We need the rigid backing for the soft bumper round the front of a floor-scrubbing head. Datum: the head's vertical centre axis, and heights from the floor.

- Two air cushions are glued to its outside, from 34 to 172 mm high, centred 43° left and right of straight ahead, each spanning 85°.
- Each cushion has an air switch at its middle, 142 mm high: a 22 mm body inside the band, with an 8 mm neck reaching through to the cushion.
- Behind it lies the head plate, edge radius 391.6 mm, 157 to 165 mm high.
- It hangs from two 5 mm segments of outer radius 392 mm. They lie on that plate, centred 59° each side of ahead and 50° long, and can be reached only from above.
- Brushes sweep out to radius 389 mm below the plate.

Worst push: 1,600 N at 103 mm height. Wet floor, detergent. 300 a year.

The band must back both cushions, clear the brushes and pass a push into the head plate. At 300 a year a pressing die isn't worth its cost, so it is a 3 mm S235 strip, laser-cut flat with its two holes and then rolled. Bare S235 would rust on the wet floor, so the band is painted after it is welded to the segments and before the cushions are glued on.

- **Radius.** The inside is 392 mm: 3 mm outside the brushes and 0.4 mm off the head plate, so a frontal push soon bears on that plate's edge.
- **Arc.** 172° backs both cushions to their ends.
- **Height.** It runs from 38 to 175 mm. The cushions hang 4 mm lower, so the soft edge touches first. The top stands 5 mm above the segments, which leaves a ledge for the weld.
- **Holes.** 13 mm gives the switch necks 2.5 mm all round.
- **Strength.** At a segment, with the push spread over 300 mm, 1,600 × 58 mm / 450 mm³ = 206 MPa, under the 235 MPa yield. Straight ahead, between the segments, and against narrow posts it is still to be tested.

The part in build123d (millimetres):

```python
"""Bumper band."""

from math import acos, cos, radians, sin, tan
from build123d import *

ADD = Mode.ADD
CUT = Mode.SUBTRACT
PLAN = Plane.XY
SIDES = (1, -1)


def polar(r, angle, centre=(0, 0)):
    return centre[0] + r * cos(radians(angle)), centre[1] + r * sin(radians(angle))


LIGHT = 3
STOUT = 5
HEAVY = 8
HEAD_Z = 157
BAND_R = 392
BAND_Z = 38
BAND_ANGLE = 86
HEAD_TOP = HEAD_Z + HEAVY


def rounded(points):
    """For each corner, the start, middle and end of its arc; a sharp corner has no middle."""
    turns = []
    for k, (here, r) in enumerate(points):
        if not r:
            turns.append((here, None, here))
            continue
        a, b = ((points[(k + step) % len(points)][0] - here).normalized() for step in (-1, 1))
        half = acos(a.dot(b)) / 2
        turns.append((here + a * (r / tan(half)), here + (a + b).normalized() * (r / sin(half) - r), here + b * (r / tan(half))))
    return turns


def anticlockwise(points):
    return points if sum(p[0] * q[1] - p[1] * q[0] for p, q in zip(points, [*points[1:], points[0]])) > 0 else points[::-1]


def trace(points, closed=False):
    """Straights and arcs through a list of corners."""
    turns, edges = rounded([(Vector(*p[:2]), p[2] if len(p) > 2 else 0) for p in points]), []
    for k, (start, middle, end) in enumerate(turns):
        if middle is not None:
            edges.append(Edge.make_three_point_arc(start, middle, end))
        ahead = turns[(k + 1) % len(turns)][0]
        if (closed or k < len(turns) - 1) and (ahead - end).length > 1e-5:
            edges.append(Edge.make_line(end, ahead))
    return Wire(edges)


def outline(points):
    """The sketch inside a list of corners."""
    return Face(trace(anticlockwise(points), closed=True))


def sector(r0, r1, middle, half, centre=(0, 0)):
    """The sketch of a part of a ring, half degrees to each side of the direction middle."""
    inner, outer = ([polar(r, middle + k * half, centre) for k in (-1, 0, 1)] for r in (r0, r1))
    return Face(Wire([Edge.make_line(inner[0], outer[0]), Edge.make_three_point_arc(*outer), Edge.make_line(outer[2], inner[2]), Edge.make_three_point_arc(*inner[::-1])]))


def pad(plane, sketch, start, end, mode=ADD):
    """Extrudes a sketch, or a list of corners, between two offsets of a plane."""
    sketch = outline(sketch) if isinstance(sketch, list) else sketch
    extrude(plane.offset(start) * sketch, amount=end - start, dir=plane.z_dir, mode=mode)


def bosses(plane, spots, d, start, end, mode=ADD):
    """A pattern of round bosses between two offsets of a plane."""
    with Locations(*[plane.location * Pos(*p, (start + end) / 2) for p in spots]):
        Cylinder(d / 2, abs(end - start), mode=mode)


def holes(plane, spots, d, start, end):
    """A pattern of holes between two offsets of a plane."""
    bosses(plane, spots, d, start, end, CUT)


BUMPER_PORT = (38, HEAD_Z - 15)  # the second is its height; it sits at the bumper's middle


def radial(angle, centre=(0, 0)):
    """The upright plane that looks outward from a centre."""
    return Plane((*centre, 0), (*polar(1, angle + 90), 0), (*polar(1, angle), 0))


BUMPER_ANGLES = [-90 + s * BAND_ANGLE / 2 for s in SIDES]

with BuildPart() as band:
    pad(PLAN, sector(BAND_R, BAND_R + LIGHT, -90, BAND_ANGLE), BAND_Z, HEAD_TOP + 2 * STOUT)
    for angle in BUMPER_ANGLES:
        holes(radial(angle), [(0, BUMPER_PORT[1])], 13, BAND_R - 2, BAND_R + 5)

result = band.part
```
